Fifteen a year of a driven knuckle for a robot arm's joint. Take the joint's centre as origin, x outward, z up. The knuckle swings ±45° about the x axis on a 4 mm pin, between two lugs whose bearing faces are 13.2 mm apart, centred at x = 38.5. It carries a second 4 mm pin parallel to y, at x = 30 and z = 21, in a link's fork with 14.2 mm between faces.

A pinion drives it: 13 teeth, module 1.5, 20°, profile shift +0.4, from x = 37 to 45, with its axis 30.6 mm below the x axis and 21.9 mm toward −y. The pinion has no backlash allowance of its own. Torque about x is 1 N m in use and 2.6 N m if the servo stalls. Wobble at either pin shows at the arm's tip. For setting up, a 2 mm pin through the outer lug, 9.5 mm below the x axis, must hold the knuckle upright.

The pinion's axis is √(30.6² + 21.9²) = 37.65 mm away. With module 1.5 that suits a wheel of 36 teeth shifted by +0.2: 36.75 mm plus 0.9 mm for both shifts. Only 12 teeth are needed. They span 120°, the 90° of travel and some 15° over at each end. They are thinned by 0.2 mm for backlash.

At stall a tooth takes 2.6 N m / 27 mm = 96 N. The piece is solid PLA, printed on the fan's outer face, so every layer of the fan holds whole tooth profiles and the load doesn't part the layers. The fan is 8 mm thick, in line with the pinion, and has the 2 mm setting hole.

Against wobble each pin gets two 4 x 9 x 4 mm ball bearings, pressed into reamed seats at the ends of its eye. The eyes are 13 and 14 mm wide, which leaves 0.2 mm of end play. A solid arm leans inward from the hub to the upper eye.

The model, in build123d:

```python
"""Lower sector."""

import math
from dataclasses import dataclass
from build123d import *

LEAD_IN = 0.4  # chamfer at the mouths of the bearing seats
BEARING_D = 9
BEARING_W = 4
SEAT_D = BEARING_D - 0.03  # reamed, a press fit
SHOULDER_D = 8.2  # bears on the outer ring only
EYE_D = 13  # also the width of the links
RADIAL_W = EYE_D  # over the bearings of a radial pivot
RIG_D, RIG_R = 2, 9.5  # a 2 mm pin through outer lug and fan holds a sector upright while its servo's zero is stored
MODULE = 1.5
PRESSURE_ANGLE = 20
ROOT_FILLET = 0.5
PINION_TEETH, PINION_SHIFT, SECTOR_SHIFT = 13, 0.4, 0.2
BACKLASH = 0.2  # taken off the sectors' teeth alone
GEAR_W = 8
PINION_R = MODULE * (PINION_TEETH / 2 + PINION_SHIFT + 1)
SERVO_W = 20
AXIS_H = SERVO_W / 2 + 0.4  # of the pinion's axis over the drum's floor, which the servo clears by 0.4 mm


@dataclass(frozen=True)
class Stage:
    """Sizes of a joint that moves like one sphere rolling on another, and of the drum under it, which houses the servos between floor, frame and top plate.

    The lower sphere's centre is the origin, and the drum's axis is z."""
    name: str
    plate_d: float
    floor_d: float
    floor_t: float
    gap: float  # between floor and frame
    frame_t: float
    top_t: float
    post_r: float
    horn: float  # from the drum's axis to the servo's horn
    teeth: int  # of the sector's full circle
    sector_teeth: int
    rise: float  # of the radial pivots over the top plate
    circle: float  # radius on which the cross pivots lie
    offset: float  # from a radial to its cross pivot; it keeps the distance between the sphere centres within 1.5%
    link: float  # between a link's pivots
    bow: float
    flat: float  # length of the bow's middle
    bar: float  # thickness of the bow
    bridge: float  # thickness of a fork's bridge
    cross_w: float  # over the bearings of a cross pivot
    bend: float

    @property
    def tip_r(self):
        return MODULE * (self.teeth / 2 + SECTOR_SHIFT + 1)

    @property
    def root(self):
        """From the drum's axis to the middle of a sector's hub."""
        return self.horn + GEAR_W - RADIAL_W / 2

    @property
    def height(self):
        return self.floor_t + self.gap + self.frame_t + self.top_t

    @property
    def drop(self):
        """How far the pinion's axis lies below the sector's."""
        return self.gap + self.frame_t + self.top_t + self.rise - AXIS_H

    @property
    def side(self):
        """How far the pinion's axis lies beside the sector's."""
        return math.sqrt((self.tip_r + PINION_R - 2 * MODULE) ** 2 - self.drop**2)


LOWER = Stage("lower", plate_d=120, floor_d=117, floor_t=6, gap=16, frame_t=6, top_t=5, post_r=53, horn=37, teeth=36, sector_teeth=12, rise=14,
              circle=30, offset=21, link=88, bow=44, flat=25, bar=8, bridge=6, cross_w=14, bend=86)


def polar(r, angle):
    return r * math.cos(math.radians(angle)), r * math.sin(math.radians(angle))


def revolved(outline):
    """A solid of revolution about z, from (radius, z) points."""
    with BuildPart(mode=Mode.PRIVATE) as solid:
        with BuildSketch(Plane.XZ):
            Polygon(*outline, align=None)
        revolve(axis=Axis.Z)
    return solid.part


def bearing_seats(length):
    """A bearing seat at each end of an eye, with the shoulder between."""
    end, floor = length / 2, length / 2 - BEARING_W
    half = [(SHOULDER_D / 2, floor), (SEAT_D / 2, floor), (SEAT_D / 2, end - LEAD_IN), (SEAT_D / 2 + LEAD_IN, end), (0, end)]
    return revolved([(r, -z) for r, z in reversed(half)] + half)


def tooth(teeth, shift, thinning=0):
    """One involute tooth on the +x axis, with a fillet from each flank to the root circle."""
    pitch, pressure = MODULE * teeth / 2, math.radians(PRESSURE_ANGLE)
    base, root, tip = pitch * math.cos(pressure), pitch + (shift - 1.25) * MODULE, pitch + (shift + 1) * MODULE
    half = (MODULE * (math.pi / 2 + 2 * shift * math.tan(pressure)) - thinning) / (2 * pitch) + math.tan(pressure) - pressure
    fillet_r = max(ROOT_FILLET, (base**2 - root**2) / (2 * root))

    def unrolled(length, way, beyond=0):
        """The end of a line of that length, unwound from the base circle, or a point beyond it."""
        return Vector(base, way * (length + beyond)).rotate(Axis.Z, way * math.degrees(half - length / base))

    start, end = math.sqrt((root + fillet_r) ** 2 - base**2) - fillet_r, math.sqrt(tip**2 - base**2)
    with BuildSketch(mode=Mode.PRIVATE) as outline:
        with BuildLine():
            feet = [unrolled(start, way, fillet_r).normalized() for way in (1, -1)]
            for way, foot in zip((1, -1), feet):
                Spline(*[unrolled(start + (end - start) * (k / 5) ** 0.7, way) for k in range(6)])
                RadiusArc(unrolled(start, way), foot * root, way * fillet_r)
            ThreePointArc(unrolled(end, 1), (tip, 0), unrolled(end, -1))
            Polyline(feet[0] * root, feet[0] * (root - 0.5), feet[1] * (root - 0.5), feet[1] * root)
        make_face()
    return outline.sketch


def sector_knuckle(stage):
    """A toothed fan on a hub, and an arm that leans inward from the hub to the cross pivot."""
    inner, outer = stage.root - RADIAL_W / 2, stage.root + RADIAL_W / 2
    step, root = 360 / stage.teeth, stage.tip_r - 2.25 * MODULE
    first, last = 180 - step / 2, 180 + (stage.sector_teeth - 0.5) * step
    x, z, slope = stage.circle, stage.offset, EYE_D / 2 * math.sqrt(0.5)
    with BuildPart(mode=Mode.PRIVATE) as knuckle:
        with BuildSketch(Plane.YZ.offset(outer)):
            with BuildLine():
                Polyline(polar(root, first), (0, EYE_D / 2 - 1), polar(EYE_D / 2 - 1, last + 90), polar(root, last))
                ThreePointArc(polar(root, last), polar(root, (first + last) / 2), polar(root, first))
            make_face()
            with PolarLocations(0, stage.sector_teeth, 180, stage.sector_teeth * step):
                add(tooth(stage.teeth, SECTOR_SHIFT, BACKLASH))
            with Locations((0, -RIG_R)):
                Circle(RIG_D / 2, mode=Mode.SUBTRACT)
        extrude(amount=GEAR_W, dir=(-1, 0, 0))
        with Locations(hub := Location((stage.root, 0, 0), (0, 90, 0))):
            Cylinder(EYE_D / 2, RADIAL_W)
        with BuildSketch(Plane.XZ):
            with BuildLine():
                Polyline((x - slope, z - slope), (inner, z - 2 * slope - (inner - x)), (inner, 0), (outer, 0), (outer, z + 2 * slope - (outer - x)), (x + slope, z + slope))
                ThreePointArc((x + slope, z + slope), (x - slope, z + slope), (x - slope, z - slope))
            make_face()
        extrude(amount=stage.cross_w / 2, both=True)
        with Locations(hub):
            add(bearing_seats(RADIAL_W), mode=Mode.SUBTRACT)
        with Locations(Location((x, 0, z), (90, 0, 0))):
            add(bearing_seats(stage.cross_w), mode=Mode.SUBTRACT)
    return knuckle.part


with BuildPart() as knuckle:
    add(sector_knuckle(LOWER))

result = knuckle.part
```
